A nut is wanted to lock the bearing setting of a bicycle pedal, 300,000 a year. It screws on the spindle's 5/16 x 26 tip thread (7.94 x 0.977 mm) and is tightened to about 8 N m against a steel washer 12.8 mm across.

From the washer's outer face, the spindle's tip stands out 4.5 mm and the inside of a plastic cap is at 5 mm on the axis, a little less farther out. The nut sits in a round housing 20.6 mm across, and a mechanic must get a common socket over it. It is greased, but it can get damp, and it will be undone and refitted at services.

At 8 N m the nut pulls with roughly 8 / (0.2 x 0.00794) = 5,000 N. With a height of 4 mm it has four turns of thread, and about half of the thread's cylinder, 50 mm², resists stripping: some 100 MPa. Plain cold-heading steel C10C bears that, and needs no hardening. The height also leaves the spindle's tip showing by almost 0.5 mm and keeps the nut clear of the cap.

The hexagon is 11 mm across flats, a stock socket size. It leaves 1.5 mm of wall at the flats, and 3.9 mm between its corners and the housing for the socket. Both ends are chamfered by 0.6 mm, so the nut can go on either way up.

It is cold formed, pierced, tapped and tumbled, then zinc plated against damp.

The part in OpenSCAD (millimetres):

```openscad
// Locknut.

$fn = 96;

TIP_D = 7.94;
NUT_AF = 11;
NUT_H = 4;

eps = 0.01;

// The chamfered blank stands 1 mm proud of the hexagon's corners
module blank() {
    r = NUT_AF / sqrt(3) + 1;
    c = 0.6 + 1;

    rotate_extrude()
        polygon([
            [0, 0],
            [r - c, 0],
            [r, c],
            [r, NUT_H - c],
            [r - c, NUT_H],
            [0, NUT_H]
        ]);
}

module nut() {
    difference() {
        intersection() {
            cylinder(d = 2 * NUT_AF / sqrt(3), h = NUT_H, $fn = 6);
            blank();
        }
        translate([0, 0, -eps])
            cylinder(d = TIP_D, h = NUT_H + 2 * eps);
    }
}

nut();
```
